- The label identifies a pressurised gas canister and carries its ratings and warnings.
- It goes on a painted steel cylinder, 141 mm in diameter. Two raised rims, 208 mm apart, bound the free height.
- The text needs at least 110 cm².
- All of it must be readable from one side, so it may wrap no more than 90 degrees.
- It meets handling, oily fingers and a surface at 10 to 50 °C, and must last as long as the canister.
- 2,000 a year.

Readability limits the width. At 94 mm the label wraps 76 degrees of the cylinder, so both edges remain in view. A height of 133 mm then gives 125 cm² and leaves 75 mm of the free height for placing it clear of the rims.

PET film resists oil and handling better than paper. It is drawn 0.3 mm thick, though such film is nearer 0.1 mm, and bends round the cylinder in one direction only, so it lies without creases. An adhesive back needs no holes in a pressure wall.

The corners have a 6 mm radius, because square corners lift first. The outline is cut in one stroke of a steel-rule die, which is cheap enough for this volume.

The part in CadQuery (millimetres):

```python
"""Label. The film as it lies on the shell, centred on +x."""

from math import degrees
import cadquery as cq

SHELL_D = 141
LABEL_H = 133
LABEL_R = 6
LABEL_W = 94
LABEL_T = 0.3
LABEL_WRAP = degrees(2 * LABEL_W / (SHELL_D + LABEL_T))

label = (
    cq.Workplane("XZ")
    .moveTo((SHELL_D + LABEL_T) / 2, 0)
    .rect(LABEL_T, LABEL_H)
    .revolve(LABEL_WRAP, (0, 0, 0), (0, 1, 0))
    .rotate((0, 0, 0), (0, 0, 1), -LABEL_WRAP / 2)
)
for side in (-1, 1):  # rounded corners
    rounded = (
        cq.Workplane("YZ")
        .moveTo(-side * LABEL_W / 2, 0)
        .rect(LABEL_W, LABEL_H)
        .extrude(SHELL_D)
        .edges("|X")
        .fillet(LABEL_R)
    )
    corners = (
        cq.Workplane("YZ")
        .rect(2 * LABEL_R, 2 * LABEL_H)
        .extrude(SHELL_D)
        .cut(rounded)
        .rotate((0, 0, 0), (0, 0, 1), side * LABEL_WRAP / 2)
    )
    label = label.cut(corners)

result = label
```
